A small encoder board sits on three steel posts, and its height sets the gap between its sensor and a turning magnetic ring. Tolerances add up, so we need something between posts and board that fitters choose after measuring. The nominal space is 0.3 mm; it may come out anywhere from nothing to 0.6 mm.

The posts are 3.3 mm across with M1.6 threads, at radius 19.7 mm from the ring's axis, at 80°, 110° and 140°. The board covers radius 10.6 to 22.2 mm, from 52° to 147°, and has tracks underneath. The magnetic ring reaches radius 17 mm. The sensor, on the board's underside at 110°, reaches radius 16.2 mm. There is no load beyond three small screws. Plan for 1,000 modules a year, one set in each.

Three loose washers could differ in thickness and tilt the board, and one could drop into the electronics. I join them into one arc, so a single choice of thickness raises the board equally on all three posts.

It is laser-cut from PET shim stock. The film comes in accurate thicknesses, and it insulates the board's tracks from the steel posts. The nominal piece is 0.3 mm. The same outline is cut in other thicknesses from 0.1 to 0.6 mm, or the shim is left out, so the tracks should keep clear of the posts anyway.

The arc follows the posts' radius of 19.7 mm and is 3.8 mm wide, so it covers each 3.3 mm post with 0.25 mm to spare on either side. Its inner edge is at radius 17.8 mm, 0.8 mm outside the magnetic ring and 1.6 mm from the sensor. Three 1.8 mm holes pass the M1.6 screws.

The model, in FreeCAD:

```python
"""Encoder shim."""

import math
import FreeCAD as App
import Part
from FreeCAD import Vector

CLEAR = {1.6: 1.8, 2: 2.2, 2.5: 2.7, 3: 3.2}  # ISO 273, fine, but medium for M1.6
RING_T = 0.8
SENSOR_H = 0.9
MOTOR_GAP = 0.8
OUTPUT_GAP = 0.5
MOTOR_RING_Z = 43.9
OUTPUT_RING_Z = 50.1
SHAFT_END_Z = MOTOR_RING_Z + RING_T
BOARD_T = 1.6
BOARD_Z = SHAFT_END_Z + MOTOR_GAP + SENSOR_H
BOARD_TOP_Z = BOARD_Z + BOARD_T
ARC_Z = OUTPUT_RING_Z + RING_T + OUTPUT_GAP + SENSOR_H
POST_H = 4
POST_R = 19.7
POST_ANGLES = (80, 110, 140)
SHIM_W, SHIM_T = 3.8, ARC_Z - BOARD_TOP_Z - POST_H  # left out, or picked from 0.1 to 0.6 with a feeler gauge, to set the output's gap


def polar(radius, angle):
    return Vector(radius * math.cos(math.radians(angle)), radius * math.sin(math.radians(angle)), 0)


def arc_slot(radius, width, start, end):
    r = width / 2
    inner, outer = radius - r, radius + r
    middle = (start + end) / 2
    start_tip = polar(radius, start) + polar(r, start - 90)
    end_tip = polar(radius, end) + polar(r, end + 90)
    arcs = [
        Part.Arc(polar(outer, start), polar(outer, middle), polar(outer, end)),
        Part.Arc(polar(outer, end), end_tip, polar(inner, end)),
        Part.Arc(polar(inner, end), polar(inner, middle), polar(inner, start)),
        Part.Arc(polar(inner, start), start_tip, polar(outer, start)),
    ]
    return Part.Face(Part.Wire([arc.toShape() for arc in arcs]))


shim = arc_slot(POST_R, SHIM_W, POST_ANGLES[0], POST_ANGLES[-1]).extrude(Vector(0, 0, SHIM_T))
for angle in POST_ANGLES:
    shim = shim.cut(Part.makeCylinder(CLEAR[1.6] / 2, SHIM_T + 2, polar(POST_R, angle) - Vector(0, 0, 1)))

result = shim
Part.show(result)
```
